Four of these carry a plate platform above the drive that shakes it, through the floor of a humid chamber. Heights are in mm from the top face of the drive plate.

- Drive plate at 0: an M5 screw comes up through it and reaches 10 mm into the part.
- Platform carrier's underside at 74: an M5 screw from above reaches 8 mm in. All four parts must hold the carrier level.
- Chamber floor at 46 to 47, with a 22 mm hole.
- A rubber seal grips the part between 66 and 69. Its bore is 11.6 mm and should be stretched by 0.3 to 0.5 mm.
- Motion: a horizontal circle of 1.5 mm at up to 1,250 rpm, without turning.
- Side force at the upper end: 9 N in a run, 25 N if the platform is pulled by mistake.
- Water and ethanol reach the upper part.
- 2,400 a year.

Bright round bar of 12 mm stretches the seal by 0.4 mm and needs no machining on its side, so the seal grips the smooth drawn surface. In the 22 mm hole it leaves 5 mm all round for the orbit and the seal. I choose 303 stainless: it resists the moisture and cuts and taps easily.

The bar is sawn, and both ends are faced square to a length of 74 mm, because the four lengths set the carrier's level. Each end has an M5 thread 12 mm deep, beyond the 10 mm that the longer screw reaches, and a 0.4 mm chamfer, which also helps the seal over the end.

Strength is ample. Taken as a cantilever, 25 N x 74 mm on the drilled section (164 mm³) gives 11 MPa. The 9 N of a run bends it by less than 0.01 mm, so the platform follows the drive.

The part in build123d (millimetres):

```python
"""Pillar."""

from functools import cache
from build123d import *

ON = (Align.CENTER, Align.CENTER, Align.MIN)
FLIP = Rot(180, 0, 0)
T, T2 = 1, 1.5  # sheet thicknesses: the carrier's and the cabinet floor's
FOOT_H = 12
DECK = FOOT_H + T2
BLOCK = (144, 140, 20)
BLOCK_TOP = DECK + BLOCK[2]
COLLAR_H = 28.5
PLATE_Z, PLATE_T = BLOCK_TOP + COLLAR_H + 1, 10
CARRIER_Z = 148
PILLAR_D = 12
PILLAR_H = CARRIER_Z - T - PLATE_Z - PLATE_T
PILLAR_TAP = 12


@cache
def make_pillar():
    with BuildPart() as pillar:
        Cylinder(PILLAR_D / 2, PILLAR_H, align=ON)
        chamfer(pillar.edges().filter_by(GeomType.CIRCLE), 0.4)
        with Locations(Pos(0, 0, PILLAR_H), FLIP):
            Hole(5 / 2, PILLAR_TAP)
    return pillar.part


result = make_pillar()
```
